Behind a hollow robot drive, a cable loom leaves a slowly turning tube and must be led off sideways. This part steadies the tube and anchors the loom. Datum: shaft axis and the encoder's rear face, with z rearward and x the way the loom leaves.

- Tube: 30 mm outside, ending at z = 6; it turns by up to 170° either way.
- Mounting face at z = −23, with four M3 threads on a 91 mm circle at 45° to x.
- Brake and encoder, 80 mm across, fill the space between; the encoder's hub spins at 3,000 rpm.
- Loom: 24 mm wide and up to 16 mm high. It bends out of the tube at 15.5 mm radius and runs along x with its underside at z = 10. A 3.5 mm cable tie holds it there against the twist.
- No sharp edge may touch the loom.
- Dry, indoors. 600 a year.

Ring, legs and tie point lie at different heights round a drive that is already in place. Sintered PA12 makes them in one piece without a tool, and nylon is kind to both tube and cores.

A 5 mm thick ring starts 1 mm behind the encoder, clear of its spinning hub. Its 30.4 mm bore leaves the tube 0.2 mm all round. Four arms lead to 8 mm legs that reach down to the mounting face. On the 91 mm circle the legs stand 1.5 mm clear of the 80 mm brake. Long M3 screws pass right through them.

A 3 mm post rises beside the bore to z = 10. Its inner edge is rounded by 1.5 mm where the loom bends over. From it a tongue 24 mm wide and 2 mm thick carries the loom flat. A bead under the tip stands down 1 mm, so the tie cannot slip off.

The loom is as wide as the post and the tongue, so it also lies on the post's top edges at either side and on the upper edge of the tongue's tip. Left square, these would be sharp edges against its cores. They are rounded by 0.9 mm, like the tongue's long sides, and the post's round runs on down its inner corners.

CAD program (CadQuery, mm):

```python
"""Harness bridge. Stands on the end plate, astride brake and encoder, and centres the sleeve's tail; z = 0 is the encoder's rear."""

import cadquery as cq

CLEAR = {2: 2.4, 2.5: 2.9, 3: 3.4, 4: 4.5, 5: 5.5, 6: 6.6}


class BIG:  # size 32: J1, J2, J3
    brake_long, encoder_long, brake_screw = 16, 7, 3
    leg, leg_pcd = 8, 91
    sleeve = (30, 26)


class BRIDGE:  # behind each hollow drive
    gap, thick, ring, play, lane, root, run = 1, 5, 8.5, 0.4, 14.6, 3, 24


class TIE:  # cable tie, and the bead that keeps it on a tongue
    thick, bead = 1, 1.2


TURN = 15.5  # bend radius at a sleeve's mouth
TONGUE_FACE, TONGUE = -4.6, 2  # the tongue's upper face, measured from the lane, and its thickness
BUNDLE = 24


def block(x0, x1, y0, y1, z0, z1):
    return cq.Workplane("XY").box(x1 - x0, y1 - y0, z1 - z0, centered=False).translate((x0, y0, z0))


def tail_long(g):
    return g.brake_long + g.encoder_long


def tongue(tip, top, wide, long):
    """A blade to which a bundle is tied, round on every edge but its root's, and the bead at its tip."""
    blade = block(tip - long, tip, -wide / 2, wide / 2, top - TONGUE, top).edges("not <X").fillet(0.9)
    half = (wide - 4) / 2
    bead = block(tip - TIE.bead, tip, -half, half, top - TONGUE - TIE.thick, top - TONGUE + TIE.thick)
    return blade.union(bead)


g, b = BIG, BRIDGE
top = b.gap + b.thick
tongue_top = b.lane + TONGUE_FACE

part = cq.Workplane("XY", origin=(0, 0, b.gap)).circle(g.sleeve[0] / 2 + b.ring).extrude(b.thick)
for angle in (45, -45):
    arm = (
        cq.Workplane("XY", origin=(0, 0, b.gap))
        .rect(g.leg_pcd, g.leg - 1)
        .extrude(b.thick)
        .rotate((0, 0, 0), (0, 0, 1), angle)
    )
    part = part.union(arm)

leg_places = cq.Workplane("XY", origin=(0, 0, -tail_long(g))).polarArray(g.leg_pcd / 2, 45, 360, 4)
part = part.union(leg_places.circle(g.leg / 2).extrude(tail_long(g) + top))

post = (
    block(TURN, TURN + b.root, -BUNDLE / 2, BUNDLE / 2, b.gap, tongue_top)
    .edges("<X and >Z")
    .fillet(1.5)
    .edges("|X and >Z")
    .fillet(0.9)  # the post's top at either side, and on down its inner corners
)
part = part.union(post).union(tongue(b.run, tongue_top, BUNDLE, b.run - TURN - b.root))

part = part.cut(cq.Workplane("XY").circle((g.sleeve[0] + b.play) / 2).extrude(top))
screw_places = cq.Workplane("XY", origin=(0, 0, -tail_long(g))).polarArray(g.leg_pcd / 2, 45, 360, 4)
part = part.cut(screw_places.circle(CLEAR[g.brake_screw] / 2).extrude(tail_long(g) + top))

result = part
```
